- It sits in the outer end of a pipe clamp's lower jaw, holds the screw of a link bar to the next clamp, and stops a swing bolt when that is thrown open.
- Datum: the jaw's end face, at the height of the guide rods' axes; y up.
- The jaw's side plates stand 36 mm apart.
- The link bar, 30 mm high and 10 mm thick, lies on the end face with its middle at y = 3. Its screw is an M12 × 30.
- The bolt's pin lies 35 mm inward at y = 32. The bolt has a 16 mm shank and a 32 mm round eye. Open, it should rest about 6 degrees below level, without touching the bar.
- Each bar passes up to 19.8 kN along the pipe: half of 39.6 kN.
- The jaw is welded.
- 1,200 a year, for outdoor machines.

Side plates alone offer no face for the bar and no depth for a thread. A solid block between them gives both. It is a 36 mm length sawn from 40 × 20 mm flat bar in S355, which welds well to the plates.

The 20 mm depth uses all the thread that the screw has left after the 10 mm bar. At 19.8 kN the mean pressure of the screw on its hole is 19,800 / (12 × 20) = 83 MPa. The M12 thread is cut after welding, so heat can't shift it.

The block spans y = -20 to 20. Its upper outer edge stands 2 mm above the bar, so the opened bolt lands on the block and stays off the bar. The inner corner still clears the bolt's eye by 3 mm.

CAD program (FreeCAD, mm):

```python
"""Ear block. Takes a link bar's screw; the swing bolt falls on its upper edge.

The origin lies on the screw's axis, 3 above the brief's datum; z points out of the jaw's end face.
"""

import FreeCAD as App
import Part
from FreeCAD import Vector

JAW_W = 48
JAW_T = 6
JAW_GAP = JAW_W - 2 * JAW_T

block = Part.makeBox(JAW_GAP, 40, 20, Vector(-JAW_GAP / 2, -23, -20))
drill = Part.makeCylinder(12 / 2, 20, Vector(0, 0, 0), Vector(0, 0, -1))  # M12

result = block.cut(drill)
Part.show(result)
```
